In a data jack, each wire is pushed sideways into a metal contact that cuts through its insulation and grips the copper for good. The contact stands on a 1.6 mm circuit board and is soldered in a 1.05 mm hole. Below the board, 0.6 mm is free for its tail. Measured up from the board, a plastic pocket surrounds it from 0.6 to 7.3 mm; the pocket narrows from 3.4 x 0.8 to 2.5 x 0.56 mm at 3.6 mm and stays no narrower above. Solid conductors are 0.50 to 0.64 mm, 1.0 to 1.3 mm over the insulation, and come to rest 4.4 to 5.6 mm above the board. Eight contacts together resist with up to 135 N as the wires go in. Each carries 0.3 A, indoors, at -40 to 70 °C. With eight in a jack and 1,000,000 jacks a year, 8,000,000 are needed.

Eight million a year calls for a flat piece from a progressive die. I use phosphor bronze strip, 0.46 thick, for its spring and conductivity, then tumble and tin it.

The wire slot is 0.37 wide, 0.8 of the strip's thickness, which is as narrow as I want to punch. Conductors of 0.50 to 0.64 overlap it by 0.065 to 0.135 on each side, so both tines stay sprung against the copper.

The tines taper from 1.3 wide at the slot's foot to 0.7 at 4.6 above the board, which spreads the bending along them. The mouth is a V, 1.4 wide and 0.9 deep, that gathers the wire and cuts its insulation. It ends 6.2 above the board, so even the highest conductor has its centre 0.6 past it.

Shoulders 3 wide stand on the board and take the push, which spares the solder. The tail is 0.7 x 0.46, with a diagonal of 0.84 in the 1.05 hole.

The part in CadQuery (millimetres):

```python
"""IDC. The shoulders at y = 0 stand on the board; the V of the mouth cuts the insulation."""

import cadquery as cq

TAIL_OUT = 0.5
BOARD_T = 1.6
IDC_T, IDC_W, IDC_TIP_W, IDC_L, IDC_BASE, IDC_TAPER_END = 0.46, 3, 1.8, 7.1, 1.7, 4.6
IDC_SLOT, IDC_MOUTH, IDC_MOUTH_L = 0.37, 1.4, 0.9  # the slot is the narrowest punch, 0.8 x the strip
IDC_TAIL_W, IDC_POINT = 0.7, 0.3  # solder tail
IDC_TAIL = BOARD_T + TAIL_OUT
IDC_HALF = [(IDC_SLOT / 2, -IDC_TAIL), (IDC_TAIL_W / 2, IDC_POINT - IDC_TAIL), (IDC_TAIL_W / 2, 0), (IDC_W / 2, 0), (IDC_W / 2, IDC_BASE),
            (IDC_TIP_W / 2, IDC_TAPER_END), (IDC_TIP_W / 2, IDC_L), (IDC_MOUTH / 2, IDC_L), (IDC_SLOT / 2, IDC_L - IDC_MOUTH_L)]

idc = (
    cq.Workplane("XY")
    .polyline(IDC_HALF)
    .lineTo(IDC_SLOT / 2, IDC_BASE + IDC_SLOT / 2)
    .threePointArc((0, IDC_BASE), (-IDC_SLOT / 2, IDC_BASE + IDC_SLOT / 2))
    .polyline([(-x, y) for x, y in IDC_HALF[::-1]], includeCurrent=True)
    .close()
    .extrude(IDC_T)
)

result = idc
```
